Four limit switches of a telescope platform share one trunk cable. The box holds the board that joins them. Datum: the middle socket's axis.

- Board: 83 × 19 × 1.6 mm, carried only by five sockets in a row at 0, ±18 and ±36 mm.
- Sockets: M10×0.75 threads, fitted from inside. Each has a 14 mm flange with an O-ring inside the wall and a nut 2.5 mm thick outside; the thread reaches 8 mm past the flange. The board lies 7 mm behind the flange seat, and pins end at 10 mm.
- The box stands on a flat plate, sockets facing sideways, on two M4 threads 111 mm apart.
- Depth along the socket axes: 24 mm at most, because of bolts behind it.
- The board must be reachable, and sealed from dust and condensation at −20 to +40 °C.
- 18 a year.

At 18 a year a casting tool wouldn't pay, so each box is milled from a block of aluminium 6061-T6, with pockets and threads from the open side, and painted. It measures 120 × 38 × 18 mm.

The room is 87 × 21 mm, which leaves 2 mm at the board's ends and 1 mm along its sides. The socket wall is 3 mm thick, with five 10.2 mm holes; flange seat to lid is 12 mm, 2 mm more than the pins need.

The open side has a rebate 3 mm deep for a flush lid and, inside it, a step 1.35 mm deep for a foam gasket.

All screws stay outside the gasket, so none needs a seal. Blind M3 threads for the lid lie at ±50 mm. Two 4.5 mm holes at ±55.5 mm run down the full 38 mm to the plate.

CAD program (CadQuery, mm):

```python
"""Junction box. The sockets' face is z = 0; it stands on its -y side."""

import cadquery as cq

PITCH = {3: 0.5, 4: 0.7, 5: 0.8, 6: 1, 8: 1.25, 10: 1.5}
CLEAR = {3: 3.4, 4: 4.5, 5: 5.5, 6: 6.6, 8: 9}
GASKET_W = 3
GASKET_ROOM = 1.35
BOX_L, BOX_H, BOX_T, BOX_CORNER = 120, 38, 18, 3
BOX_WALL = 3
BOX_ROOM_L, BOX_ROOM_H, BOX_ROOM_CORNER = 87, 21, 3.5
BOX_SCREW_PITCH = 111
BOX_THREAD = 4
LID_L, LID_H, LID_T, LID_GAP = 109, BOX_ROOM_H + 2 * GASKET_W, 3, 0.5
LID_Z = BOX_T - LID_T
LID_SCREW_PITCH, LID_SCREW_L = 100, 8
SMALL_THREAD = 3
SOCKET_XS = (-36, -18, 18, 36)  # the trunk's socket is in the middle
SOCKET_HOLE = 10.2


def pair(pitch):
    return [(-pitch / 2, 0), (pitch / 2, 0)]


def holes(body, plane, places, d, depth=None):
    return body.copyWorkplane(plane).pushPoints(places).hole(d, depth)


def drilled_depth(size, depth):
    return depth + 3 * PITCH[size]


def tapped(body, plane, places, size, depth):
    """Blind threads, with the tap drill's hole below them."""
    body = holes(body, plane, places, size, depth)
    return holes(body, plane, places, round(size - PITCH[size], 1), drilled_depth(size, depth))


def rounded(length, height, corner):
    return cq.Sketch().rect(length, height).vertices().fillet(corner).reset()


def room_outline(grow=0):
    return rounded(BOX_ROOM_L + 2 * grow, BOX_ROOM_H + 2 * grow, BOX_ROOM_CORNER + grow)


def box_pockets():
    """Outline and floor of the lid's rebate, the gasket's step and the board's room."""
    return [
        (rounded(LID_L + 2 * LID_GAP, LID_H + 2 * LID_GAP, BOX_CORNER + LID_GAP), LID_Z),
        (room_outline(GASKET_W + LID_GAP), LID_Z - GASKET_ROOM),
        (room_outline(), BOX_WALL),
    ]


ALL_SOCKETS = [(x, 0) for x in (*SOCKET_XS, 0)]

box = cq.Workplane("XY").placeSketch(rounded(BOX_L, BOX_H, BOX_CORNER)).extrude(BOX_T)
for outline, floor in box_pockets():
    box = box.cut(cq.Workplane("XY", origin=(0, 0, floor)).placeSketch(outline).extrude(BOX_T))

top = cq.Workplane("XY", origin=(0, 0, BOX_T))
lid_seat = cq.Workplane("XY", origin=(0, 0, LID_Z))
underside = cq.Workplane("XZ", origin=(0, -BOX_H / 2, BOX_T / 2))

box = holes(box, top, ALL_SOCKETS, SOCKET_HOLE)
box = tapped(box, lid_seat, pair(LID_SCREW_PITCH), SMALL_THREAD, LID_SCREW_L - LID_T + 1.5)
box = holes(box, underside, pair(BOX_SCREW_PITCH), CLEAR[BOX_THREAD])

result = box
```
